- Connects a flat strain wave gear to a robot's wrist and carries one side of the wrist in its fork. Datum: outer face of the gear's fixed ring; z runs inward to the wrist.
- Gear cup: floor from z 9 to 11, 11 mm bore, six M3 screws on a 17 circle, two 3 mm pins on an 18.5 circle, their heads relieved to a diamond of 5.1 mm² from z 9 to 11.5.
- Fork bearing: 30 x 37 x 4 mm, z 12 to 16.
- Wrist body: face at z 17.5, 11 mm bore, threads for the same six screws; the pins run on into it.
- Gear input shaft: its tip turns in a 4 x 9 x 4 mm bearing at z 9.5 to 13.5.
- Peak torque 19 N m, reversing.
- The cup must run true to the wrist's axis within hundredths of a millimetre.
- 1,000 a year.

Four neighbours meet on one short axis, so accuracy between the seats decides the process. I turn the hub from C45 and grind journal, both spigots and bearing seat in one clamping.

The spigots are 10.994 mm, with 0.006 mm of play in the cup and in the wrist. Between them lies the 30.006 mm journal, on which the fork bearing sits tight. A rim 32 mm across and 1 mm thick gives that bearing a shoulder and the cup a flat face. Inside, a 9.01 mm seat takes the small shaft bearing. The bore then narrows to 7.6 mm, which stops its outer ring.

Six 3.4 mm holes let the screws clamp cup, hub and wrist together. Two holes reamed to 2.98 mm grip the pins. Without friction each pin carries 19 / (2 x 0.00925) = 1.0 kN. That is 145 MPa in shear at the wrist's face, where the shank is full, and 1,027 / 5.1 = 200 MPa at the cup's, which cuts the diamond head. These holes are reamed together with the wrist body, so each pair stays together.

The part in FreeCAD (millimetres):

```python
"""J5 hub."""

import math
import FreeCAD as App
import Part
from FreeCAD import Vector

SIDES = (-1, 1)
K5 = 0.003
FLOAT = 0.01
REGISTER, LIGHT_PRESS = 0.006, 0.01  # play of the ground spigots that centre the wrist and its gear sets; interference of small steel parts
CLEAR = {2.5: 2.9, 3: 3.4, 4: 4.5, 5: 5.5, 6: 6.6}
SET_RING = 4.5
SET_LENGTH = 11
SET_BOSS_PCD = 17
SET_BORE = 11
CUP_DOWEL = 3
CUP_DOWEL_PCD = 18.5
WRIST_BEARING = (30, 37, 4)
TIP_BEARING = (4, 9, 4)
WRIST_JOURNAL = WRIST_BEARING[0] + 2 * K5


def polar(r, angle):
    return r * math.cos(math.radians(angle)), r * math.sin(math.radians(angle))


def circle_of(n, pcd, start=None):
    """A bolt circle; by default it straddles the first axis."""
    return [polar(pcd / 2, (180 / n if start is None else start) + k * 360 / n) for k in range(n)]


NEAR_BOSS = 15
J5_SEAT = 27.5
WRIST_PLAY = 0.5
CUP_DOWELS = circle_of(2, CUP_DOWEL_PCD, start=-30)  # seen from the cup


def drilled(solid, spots, d, start, end):
    """Cuts through holes between two heights, with some overrun."""
    tools = [Part.makeCylinder(d / 2, end - start + 2, Vector(x, y, start - 1)) for x, y in spots]
    return solid.cut(Part.makeCompound(tools))


def turned(points):
    """Revolves a half section in the XZ plane."""
    face = Part.Face(Part.makePolygon(points + points[:1]))
    return face.revolve(Vector(0, 0, 0), Vector(0, 0, 1), 360)


WRIST_NEAR = -NEAR_BOSS + WRIST_PLAY


def broken(profile, edge=0.3):
    """The section with a chamfer on each outside corner."""
    points = [Vector(d / 2, 0, z) for d, z in profile]
    turn = sum(a.cross(b).y for a, b in zip(points, points[1:] + points[:1]))
    out = []
    for a, b, c in zip(points[-1:] + points, points, points[1:] + points[:1]):
        if (b - a).cross(c - b).y * turn > 0:
            size = min(edge, 0.4 * (b - a).Length, 0.4 * (c - b).Length)
            out += [b + (a - b).normalize() * size, b + (c - b).normalize() * size]
        else:
            out.append(b)
    return out


def stepped(outside, inside, edge=0.3):
    """A section from steps z, diameter, z, diameter, ... z, both running the same way."""
    def corners(steps):
        return [(steps[k], steps[k + end]) for k in range(1, len(steps), 2) for end in SIDES]

    return broken(corners(outside) + corners(inside)[::-1], edge)


J5_FACE = J5_SEAT + SET_RING
J5_HUB_END = J5_FACE + WRIST_NEAR
J5_TIP = SET_LENGTH - 1.5
J5_HUB_BORE = 7.6
CUP_SPIGOT = SET_BORE - REGISTER
TIP_SEAT = TIP_BEARING[1] + FLOAT
J5_HUB = stepped(
    (J5_TIP, CUP_SPIGOT, SET_LENGTH, WRIST_BEARING[0] + 2, SET_LENGTH + 1, WRIST_JOURNAL, J5_HUB_END, CUP_SPIGOT, J5_HUB_END + 2.5),
    (J5_TIP, TIP_SEAT, J5_TIP + TIP_BEARING[2], J5_HUB_BORE, J5_HUB_END + 2.5),
)

hub = turned(J5_HUB)
# screws
hub = drilled(hub, circle_of(6, SET_BOSS_PCD, start=0), CLEAR[3], SET_LENGTH, J5_HUB_END)
# dowels
hub = drilled(hub, CUP_DOWELS, CUP_DOWEL - 2 * LIGHT_PRESS, SET_LENGTH, J5_HUB_END)

result = hub
Part.show(result)
```
